The right wall of a robot arm's turret carries the shoulder servo and anchors the link that keeps the gripper level. Measure x rearward from mid-length and z up from the underside of the 3 mm floor. The servo case, 23 × 12.5 mm, is centred on (−9, 31) with its long side level, and is clamped by M3 screws 9.7 mm above and below. Two 3 mm struts stand at x = ±25, each with tabs 5.5 mm high centred on z = 2.75 and 17.25 and an M3 screw at z = 10. Floor tabs run from x = −22 to −12 and from 9 to 22. The link turns on an M3 pin at (21.5, 46) and pulls with up to 2 N. A servo plug, 7.8 × 2.6 mm, should be able to pass through behind the servo. Fixed screw heads pass below at z = −8.5. The servo stalls at 0.13 N m; 3,000 are needed yearly.

One flat wall can do all of this, so it is a laser-cut piece of 3 mm plywood, with every opening placed in the same cut.

The length is 58 mm, which leaves 2.4 mm of wood outside the strut mortises. The lower edge is at z = −2.5 for the same 2.4 mm under the floor's mortises, and clears the screw heads below by 6 mm.

The top edge slopes from 43 mm at the front to 53 mm at the rear. The link's pin needs most of that height, and it gets 4 mm of wood above its hole. A level top at 43 mm would miss the pin altogether.

Mortises and servo window are 0.2 mm over what enters them, and M3 holes are 3.2 mm. A 3.6 × 10 mm slot at (19.3, 30.5) lets the plug through. Corners are rounded to 2 mm.

CAD program (FreeCAD, mm):

```python
"""Right side plate, drawn flat: x is the brief's x, y is its height z, and the thickness runs along the program's z."""

import FreeCAD as App
import Part
from FreeCAD import Vector

T = 3  # plywood
PLAY = 0.2  # in mortises and the servo window
M3_HOLE = 3.2
SERVO_L = 23
SERVO_W = 12.5
SERVO_OFFSET = 5.5
COLLAR_HOLES = 19.4
SIDE_L = 58
SIDE_BOTTOM = -2.5
SIDE_R = 2
RIGHT_FRONT_TOP, RIGHT_REAR_TOP = 43, 53
STRUT_X, STRUT_H, STRUT_TAB = 25, 20, 5.5
STRUT_TABS_AT = (STRUT_TAB / 2, STRUT_H - STRUT_TAB / 2)
FLOOR_L = 44
FLOOR_TABS = {-1: (14, 10), 1: (10, 13)}  # front and rear tab on the left and right
CABLE_SLOT, CABLE_SLOT_AT = (3.6, 10), (19.3, 30.5)
SHOULDER = (-14.5, 31)
TRIANGLE_REAR = (36, 15)


def plus(a, b):
    return a[0] + b[0], a[1] + b[1]


def holes(points, d=M3_HOLE):
    return [Part.makeCylinder(d / 2, T + 2, Vector(x, y, -1)) for x, y in points]


def window(x, y, length, height):
    return Part.makeBox(length, height, T + 2, Vector(x - length / 2, y - height / 2, -1))


def mortise(x, y, length, height):
    return window(x, y, length + PLAY, height + PLAY)


def servo_window(x=0, y=0):
    return mortise(x, y, SERVO_L, SERVO_W)


def collar_holes(x=0, y=0):
    return holes([(x, y + j * COLLAR_HOLES / 2) for j in (-1, 1)])


def floor_tabs(side):
    front, rear = FLOOR_TABS[side]
    return (-FLOOR_L / 2, front - FLOOR_L / 2), (FLOOR_L / 2 - rear, FLOOR_L / 2)


def side_plate_openings(side):
    x, z = SHOULDER[0] + SERVO_OFFSET, SHOULDER[1]
    openings = [servo_window(x, z)]
    openings += collar_holes(x, z)
    for strut in (-STRUT_X, STRUT_X):
        openings += holes([(strut, STRUT_H / 2)])
        for height in STRUT_TABS_AT:
            openings.append(mortise(strut, height, T, STRUT_TAB))
    for a, b in floor_tabs(side):
        openings.append(mortise((a + b) / 2, T / 2, b - a, T))
    openings.append(window(*CABLE_SLOT_AT, *CABLE_SLOT))
    return openings


outline = Part.makePolygon([
    Vector(-SIDE_L / 2, SIDE_BOTTOM, 0),
    Vector(SIDE_L / 2, SIDE_BOTTOM, 0),
    Vector(SIDE_L / 2, RIGHT_REAR_TOP, 0),
    Vector(-SIDE_L / 2, RIGHT_FRONT_TOP, 0),
    Vector(-SIDE_L / 2, SIDE_BOTTOM, 0),
])
plate = Part.Face(outline).extrude(Vector(0, 0, T))
corners = [e for e in plate.Edges if e.BoundBox.ZLength > T / 2]
plate = plate.makeFillet(SIDE_R, corners)

openings = side_plate_openings(1)
openings += holes([plus(SHOULDER, TRIANGLE_REAR)])  # the rear link's pivot

result = plate.cut(openings)
Part.show(result)
```
